Under the pan motor of a camera gimbal sits a capsule slip ring, through which the harness turns. It needs a holder that also closes the motor's housing from below and lines the housing up with its mounting plate. Twelve a year.

Datum: the underside of the mounting plate, on the pan axis.
- The plate is 2 mm thick with a 38 mm hole. The housing above it has a 38 mm bore in line.
- Two M2 threads in the housing, 22.3 mm each side of the axis, are reached from below through the plate.
- Three M2.5 screws hold the housing to the plate. Their heads, 4.5 mm across, stand 2.5 mm below the plate, also 22.3 mm from the axis: one square to the line of the M2 threads, the others 120° to each side of it.
- Slip ring body: 12.4 mm across, from 10 mm below the datum to 6 mm above it. It has a 16 mm flange at its lower end.
- A circuit board with plugs hangs in the housing, 18.5 mm above the datum. Its lead, four thin wires, comes out 13 mm from the axis.
- The load is only the slip ring's friction and the pull of the wires.

Three jobs meet here: hold the capsule, close the bore and centre two parts. With hardly any load, I combine them in one sintered PA12 piece.

A rim 37.8 mm across rises 6 mm from the datum. Its first 2 mm fill the plate's hole and the next 4 mm enter the housing, so one rim lines up both with 0.1 mm of play all round. Its wall is 1.8 mm, and the space inside stays free for wires.

In the middle a 17 mm hub carries the capsule over its full 16 mm, in a 12.6 mm bore that leaves a film for glue. A 2 mm disc joins hub and rim below the plate. Two ears, 10 mm wide, carry the M2 screws out at 22.3 mm.

A 7 mm hole, 13 mm off the axis, lets the board's lead out straight down. The whole holder comes away downward with the slip ring in it.

The part in FreeCAD (millimetres):

```python
"""Slip ring holder. Closes the gimbal's base from below, and centres it on the plate.

z = 0 is the top of that base, the motor's housing, 26 mm above the plate's underside.
"""

import FreeCAD as App
import Part
from FreeCAD import Vector

PLATE = 2
BASE_H = 24
POCKET_D = 38
SLIP_D = 12.4
SLIP_TOP = -20
SLIP_LOW = -36
SLIP_WAY_X = 13
JOINT_SCREW_R = 22.3
Z = Vector(0, 0, 1)
CLEAR = {2: 2.4, 2.5: 2.9, 3: 3.4, 4: 4.5}

COVER_SCREWS = [(0, JOINT_SCREW_R), (0, -JOINT_SCREW_R)]


def drill(shape, points, way, d, depth):
    return shape.cut([Part.makeCylinder(d / 2, depth, Vector(*point), way) for point in points])


def seat(shape, points, way, d, depth, lead):
    """A bore that fits, with a lead-in."""
    shape = drill(shape, points, way, d, depth)
    return shape.cut([Part.makeCone(d / 2 + lead, d / 2, lead, Vector(*point), way) for point in points])


def spin(profile):
    """A profile of (radius, z), revolved about Z."""
    points = [Vector(r, 0, z) for r, z in profile]
    section = Part.Face(Part.makePolygon(points + points[:1]))
    return section.revolve(Vector(0, 0, 0), Z, 360)


def slot(length, width, z, height):
    """A slot along Y, with length between its ends' centres."""
    y, r = length / 2, width / 2
    a, b = Vector(r, -y, z), Vector(r, y, z)
    c, d = Vector(-r, y, z), Vector(-r, -y, z)
    outline = Part.Wire([
        Part.LineSegment(a, b).toShape(),
        Part.Arc(b, Vector(0, y + r, z), c).toShape(),
        Part.LineSegment(c, d).toShape(),
        Part.Arc(d, Vector(0, -y - r, z), a).toShape(),
    ])
    return Part.Face(outline).extrude(Z * height)


floor, spigot = -BASE_H - PLATE, POCKET_D / 2 - 0.1
holder = spin([(0, SLIP_LOW), (8.5, SLIP_LOW), (8.5, floor - 2), (spigot, floor - 2), (spigot, SLIP_TOP - 0.5), (spigot - 0.5, SLIP_TOP), (spigot - 1.8, SLIP_TOP), (spigot - 1.8, floor), (8.5, floor), (8.5, SLIP_TOP), (0, SLIP_TOP)])
ears = slot(2 * JOINT_SCREW_R, 10, floor - 2, 2)
holder = holder.fuse(ears).removeSplitter()
holder = drill(holder, [(x, y, floor - 2) for x, y in COVER_SCREWS], Z, CLEAR[2], 2)
holder = seat(holder, [(0, 0, SLIP_LOW)], Z, SLIP_D + 0.2, SLIP_TOP - SLIP_LOW, 0.5)
holder = drill(holder, [(SLIP_WAY_X, 0, floor)], -Z, 7, 2)  # for the pan driver's lead

result = holder.removeSplitter()
Part.show(result)
```
